- The last gear and output shaft of a waterproof steering servo, turning 90 degrees each way.
- Heights are from the servo's underside.
- Driven by a 10-tooth pinion: module 0.3, 25 degrees, shifted +0.3, 6.0 mm away, teeth from z 19 to 22.6. Ratio 3:1.
- Bearings: 5 x 9 x 2.5 from z 22.8, and 2.5 x 6 x 1.8 from z 11.8.
- A neighbouring wheel, z 17 to 19, comes within 1.67 mm of the axis.
- Stop faces on the housing, z 15.6 to 18.8, in a room of radius 4.35; they must end the swing at 95 degrees. Each is parallel to the line from the axis that lies 95 degrees from the direction away from the pinion, and 0.7 mm beyond it.
- Seal: ring 4 x 0.6 in a 5.1 mm bore, between z 25.75 and 27.3.
- Horn: 25-tooth, 5 mm spline, hub 3 mm deep above z 27.3, M2.5 screw.
- Sensor below: a plastic blade 0.98 mm thick that enters from z 11.8 and must have no play.
- Stall 0.7 N m, with 47 N sideways at the horn. The top end is wet.
- 10,000 a year.

Wheel, spline and stop lug in one piece leave no joint to slip at 0.7 N m. Moulding forms all three in stainless 420; the piece is then slotted, tapped, hardened and ground on the journals.

The wheel has 30 teeth over 3.4 mm and carries 0.7 / 0.0045 = 156 N. Journals of 4.99 and 2.49 mm slide into the bearings, and a 5.8 mm collar meets only the upper one's inner ring, with 0.1 mm of end play. The stem is 3 mm, which clears the neighbouring wheel by 0.17.

The lug hangs 3.3 mm below the wheel and reaches 4 mm out, into the stop room.

The seal's groove is 4.1 mm across, so the ring is squeezed by a sixth. The horn's thread ends just inside that section, which makes it the weakest in twist: stall twists it to about 60 MPa. The stem is stressed more: tooth and horn together put up to 67 N on the lower bearing, 6.5 mm below the wheel, which bends the stem to about 165 MPa without the lug's help. Hardened 420 bears both easily. The slot at the foot is 0.95 mm wide, 0.03 tight on the blade.

CAD program (build123d, mm):

```python
"""Output gear. With stock: the sintered blank, oversize on journals and shoulders, not yet grooved, slotted and drilled."""

import math
from build123d import *

STAGES = [(0.2, 8, 40, 0.8), (0.2, 12, 40, 1), (0.2, 10, 42, 2), (0.3, 10, 30, 3.4)]
PRESSURE_ANGLES = [25, 20, 25, 25]
SHIFTS = [0.3, 0.4, 0.35, 0.3]  # of each pinion outward and its wheel inward, in modules
TOPPINGS = [0.15, 0.05, 0.12, 0.05]  # taken off each pinion's tips to leave them a land, in modules
BACKLASH = [0.05, 0.04, 0.03, 0.025]  # 0.5 degrees at the output
TIP_CLEARANCE, ROOT_FILLET = 0.2, 0.35  # in modules
FACING = [0, 0.5, 0, 0]  # turns from +X to where each pinion meets its wheel
CENTRES = [module * (pinion + wheel) / 2 for module, pinion, wheel, _ in STAGES]
FACES = [face for *_, face in STAGES]
X_OUTPUT = 5.7
X_MIDDLE = X_OUTPUT - CENTRES[3]
X_MOTOR, X_END = X_MIDDLE - CENTRES[0], X_MIDDLE - CENTRES[1]
Z_DECK = 13.6
Z_BRIDGE = 15.6
WHEEL_GAP, END_PLAY = 0.2, 0.1
Z_SECOND_WHEEL = Z_BRIDGE + WHEEL_GAP
Z_THIRD_WHEEL = Z_SECOND_WHEEL + FACES[1] + WHEEL_GAP
Z_OUTPUT_WHEEL = Z_THIRD_WHEEL + FACES[2] + WHEEL_GAP
Z_CEILING = Z_OUTPUT_WHEEL + FACES[3] + WHEEL_GAP
Z_SPLINE, Z_SPLINE_END = 26.95, 30.6
SPLINE_TEETH, SPLINE_D, SPLINE_ROOT_D, SPLINE_CHAMFER = 25, 4.95, 4.4, 0.3
SPLINE_LAND = 0.11
HORN_THREAD, HORN_PITCH, HORN_SINK_D = 2.5, 0.45, 3
HORN_THREAD_DEPTH, HORN_DRILL_DEPTH = 4, 5
Z_COLLAR, COLLAR_D, STEM_D, JOURNAL_LEAD = Z_CEILING - END_PLAY, 5.8, 3, 0.3
LUG_W, LUG_H, LUG_R, LUG_CORNER_R = 1.4, 3.3, 4, 0.45
DRIVE_SLOT_W, DRIVE_SLOT_DEPTH, STEM_LEAD = 0.95, 1.4, 0.15  # the slot is 0.03 tight on the potentiometer's blade
UPPER_BEARING = (5, 9, 2.5)
LOWER_BEARING = (2.5, 6, 1.8)
Z_LOWER_BEARING, Z_UPPER_BEARING_END = Z_DECK - LOWER_BEARING[2], Z_CEILING + UPPER_BEARING[2]
JOURNAL_PLAY = 0.01
UPPER_JOURNAL_D, LOWER_JOURNAL_D = UPPER_BEARING[0] - JOURNAL_PLAY, LOWER_BEARING[0] - JOURNAL_PLAY  # g6
GLAND_D = 4.1
GLAND_W = 0.8
Z_GLAND = 25.9
ON_BASE = (Align.CENTER, Align.CENTER, Align.MIN)


def level(z):
    return Plane.XY.offset(z)


def polar(radius, angle):
    return radius * math.cos(angle), radius * math.sin(angle)


def gear_outline(stage, teeth, shift, addendum, dedendum, phase):
    """Involute teeth with rounded roots; the first stands phase pitches from +X."""
    module, angle = STAGES[stage][0], math.radians(PRESSURE_ANGLES[stage])
    pitch_r, fillet_r = module * teeth / 2, module * ROOT_FILLET
    base_r, tip_r, root_r = pitch_r * math.cos(angle), pitch_r + module * addendum, pitch_r - module * dedendum
    thickness = module * (math.pi / 2 + 2 * shift * math.tan(angle)) - BACKLASH[stage] / 2

    def half(radius):
        roll = math.acos(min(1, base_r / radius))
        return thickness / (2 * pitch_r) + math.tan(angle) - angle - math.tan(roll) + roll

    # The fillet touches the root circle and the flank, which runs radially inside the base circle
    centre_r = root_r + fillet_r
    if centre_r > math.hypot(base_r, fillet_r):
        foot_r, spread = math.hypot(base_r, math.sqrt(centre_r ** 2 - base_r ** 2) - fillet_r), half(centre_r) + fillet_r / base_r
    else:
        foot_r, spread = math.sqrt(centre_r ** 2 - fillet_r ** 2), half(base_r) + math.asin(fillet_r / centre_r)
    arcs, step = 2 if shift > 0 else 1, 2 * math.pi / teeth  # a pinion's flank is the more curved
    flank = [foot_r + (tip_r - foot_r) * k / (2 * arcs) for k in range(2 * arcs + 1)]
    with BuildSketch() as outline:
        with BuildLine():
            for middle in ((k + phase) * step for k in range(teeth)):
                for side in (-1, 1):
                    points = [polar(r, middle + side * half(r)) for r in flank]
                    for k in range(arcs):
                        ThreePointArc(*points[2 * k:2 * k + 3])
                    RadiusArc(points[0], polar(root_r, middle + side * spread), side * fillet_r)
                ThreePointArc(*[polar(tip_r, middle + side * half(tip_r)) for side in (-1, 0, 1)])
                ThreePointArc(*[polar(root_r, middle + a) for a in (spread, step / 2, step - spread)])
        make_face()
    return outline.sketch


def addenda(stage):
    """Of pinion and wheel, in modules."""
    return 1 + SHIFTS[stage] - TOPPINGS[stage], 1 - SHIFTS[stage]


def wheel_outline(stage):
    teeth, (pinion, wheel) = STAGES[stage][2], addenda(stage)
    return gear_outline(stage, teeth, -SHIFTS[stage], wheel, pinion + TIP_CLEARANCE, (FACING[stage] + 0.5) * teeth + 0.5)


def spline_outline():
    """The 25-tooth, 5 mm servo horn spline."""
    step, tip, root = 2 * math.pi / SPLINE_TEETH, SPLINE_LAND / SPLINE_D, SPLINE_LAND / SPLINE_ROOT_D
    tooth = [(SPLINE_ROOT_D, root - step / 2), (SPLINE_D, -tip), (SPLINE_D, tip), (SPLINE_ROOT_D, step / 2 - root)]
    with BuildSketch() as outline:
        Polygon(*[polar(d / 2, k * step + a) for k in range(SPLINE_TEETH) for d, a in tooth], align=None)
    return outline.sketch


def slab(outline, z0, z1, mode=Mode.ADD):
    """Extrudes an outline from one height to another, in the part being built."""
    return extrude(Pos(0, 0, z0) * outline, amount=z1 - z0, dir=(0, 0, 1), mode=mode)


def round_step(places, diameter, z0, z1, mode=Mode.ADD):
    with Locations(*[(x, y, z0) for x, y in places]):
        Cylinder(diameter / 2, z1 - z0, align=ON_BASE, mode=mode)


OUTPUT, MIDDLE, MOTOR, END, CENTRE = ([(x, 0)] for x in (X_OUTPUT, X_MIDDLE, X_MOTOR, X_END, 0))
CUT = Mode.SUBTRACT
stock = 0

wheel, spline = wheel_outline(3), spline_outline()
z_wheel_top = Z_OUTPUT_WHEEL + FACES[3]
with BuildPart() as gear:
    slab(spline, Z_SPLINE, Z_SPLINE_END)
    with BuildSketch(Plane.XZ):
        Polygon((SPLINE_D / 2 - SPLINE_CHAMFER, Z_SPLINE_END), (SPLINE_D, Z_SPLINE_END),
                (SPLINE_D, Z_SPLINE_END - SPLINE_D / 2 - SPLINE_CHAMFER), align=None)
    revolve(axis=Axis.Z, mode=CUT)
    # Neck for the shaft ring, journals for the two bearings with their lead-ins, collar, wheel and stem
    round_step(CENTRE, SPLINE_D, Z_UPPER_BEARING_END, Z_SPLINE)
    with Locations((0, 0, Z_UPPER_BEARING_END)):
        Cone(UPPER_JOURNAL_D / 2 + stock, SPLINE_D / 2, JOURNAL_LEAD, align=ON_BASE)
    round_step(CENTRE, UPPER_JOURNAL_D + 2 * stock, z_wheel_top, Z_UPPER_BEARING_END)
    round_step(CENTRE, COLLAR_D, z_wheel_top, Z_COLLAR + stock)
    slab(wheel, Z_OUTPUT_WHEEL, z_wheel_top)
    round_step(CENTRE, STEM_D, Z_DECK - stock, Z_OUTPUT_WHEEL)
    round_step(CENTRE, LOWER_JOURNAL_D + 2 * stock, Z_LOWER_BEARING, Z_DECK)
    chamfer(gear.edges().group_by(Axis.Z)[0], STEM_LEAD + stock)
    # Stop lug
    with BuildSketch(level(Z_OUTPUT_WHEEL)):
        RectangleRounded(LUG_R, LUG_W, LUG_CORNER_R, align=(Align.MIN, Align.CENTER))
    extrude(amount=-LUG_H)
    if not stock:
        with BuildSketch(level(Z_GLAND)):  # groove for the shaft ring
            Circle(SPLINE_D)
            Circle(GLAND_D / 2, mode=CUT)
        extrude(amount=GLAND_W, mode=CUT)
        with Locations((0, 0, Z_LOWER_BEARING)):  # slot for the potentiometer's blade
            Box(STEM_D, DRIVE_SLOT_W, DRIVE_SLOT_DEPTH, align=ON_BASE, mode=CUT)
        with Locations((0, 0, Z_SPLINE_END)):  # M2.5 for the horn's screw
            CounterSinkHole(HORN_THREAD / 2, HORN_SINK_D / 2, HORN_THREAD_DEPTH, 90)
            Hole((HORN_THREAD - HORN_PITCH) / 2, HORN_DRILL_DEPTH)

result = gear.part
```
